- Closes the back of an electrical base and carries its mains, air and cooling connections.
- Datum: bench level at mid-width, seen from behind; x right, heights upward.
- Opening: 397 wide, heights 12 to 116.5; the outer face should be flush with the shell, 1.5 mm outside the frame.
- Frame: M4 threads at x ±60 and ±150, heights 22 and 111.5.
- Fan inside: 60 square, centred (0, 64), screws on a 50 square. Fingers must not reach its blades.
- Mains inlet: body 27 × 31 at (150, 52), M3 screws 36 apart.
- Air union: 12 mm thread at (65, 60).
- Earth point: M4, at (183, 62), bare metal.
- Loads: plugs pushed and pulled by hand.
- It comes off for service. 300 a year.

The panel is flat, so the laser does nearly all the work, and 1.5 mm DC01 fills the step to the shell's outside exactly. It measures 396.4 × 104.2 mm, 0.3 mm short of the shell at each side and at the top.

Eight 4.5 mm holes meet the frame's threads. The upper and lower rows hold both long edges, so the sheet does not give when a plug is pushed in.

The fan's grille is cut into the sheet: nine slots, 4 mm wide, in a circle of 56 mm. They keep fingers out and leave about 1,580 mm² open, 62% of a 57 mm fan throat. The ribs between them are 2 mm.

The inlet's cut-out is 27.5 × 31.5 mm. Its M3 screws need more thread than the sheet gives, so two 4.2 mm holes take pressed-in nuts. Their centres lie only 4.25 mm from the cut-out's sides, 0.55 mm less than the 4.8 mm that such a nut normally needs, and the edge can bulge toward the inlet. A steel block 27.4 mm wide therefore fills the cut-out while the nuts are pressed in. It keeps the opening at least 27.4 mm wide, enough for the inlet's 27 mm body. A 4 mm hole takes a pressed-in earth stud, whose seat is masked before powder coating, because paint would insulate it.

The model, in OpenSCAD:

```openscad
// Rear panel. y is the height over the floor, z points to the rear

$fn = 96;

CLEARANCE = 4.5;    // M4
CLINCH_HOLE = 4.2;  // for self-clinching M3 nuts
STUD_HOLE = 4;      // for a self-clinching M4 stud

function grid(xs, ys) = [for (y = ys, x = xs) [x, y]];
function both(size) = [-size, size];
function row(count, pitch, middle = 0) =
    [for (k = [0 : count - 1]) middle + (k - (count - 1) / 2) * pitch];

WIDTH = 400;
FOOT_H = 12;
DECK_Z = 118;
SHELL_T = 1.5;
UNDER_DECK = DECK_Z - SHELL_T;
CHASSIS_SCREW_Z = 22;
REAR_SCREWS_X = [-150, -60, 60, 150];
FAN_AT = [0, 64];
FAN_HOLES = 50;
INLET_AT = [150, 52];  // IEC 60320 C14
INLET_EARS = 36;
BULKHEAD_AT = [65, 60];
REAR_EARTH_AT = [183, 62];
MEMBER_T = 10;

function moved(points, by) = [for (p = points) p + by];

// Rectangle with round corners; r of half the width gives a slot.
module window(at, size, r) {
    translate(at)
        hull()
            for (p = grid(both(size[0] / 2 - r), both(size[1] / 2 - r)))
                translate(p) circle(r);
}

module drill(points, d) {
    for (p = points)
        translate(p) circle(d = d);
}

REAR_SCREWS = grid(REAR_SCREWS_X, [CHASSIS_SCREW_Z, UNDER_DECK - MEMBER_T / 2]);
FAN_SCREWS = moved(grid(both(FAN_HOLES / 2), both(FAN_HOLES / 2)), FAN_AT);
INLET_SCREWS = moved(grid(both(INLET_EARS / 2), [0]), INLET_AT);

module outline() {
    w = WIDTH - 2 * (SHELL_T + 0.3);
    translate([-w / 2, FOOT_H])
        square([w, UNDER_DECK - 0.3 - FOOT_H]);
}

linear_extrude(SHELL_T)
    difference() {
        outline();
        drill(concat(REAR_SCREWS, FAN_SCREWS), CLEARANCE);
        for (x = row(9, 6))
            window(FAN_AT + [x, 0], [4, 2 * round(sqrt(28 * 28 - x * x))], 2);
        window(INLET_AT, [27.5, 31.5], 2);
        drill(INLET_SCREWS, CLINCH_HOLE);  // near the cut-out: a block fills it while the nuts are pressed in
        drill([REAR_EARTH_AT], STUD_HOLE);
        drill([BULKHEAD_AT], 12.5);
    }
```
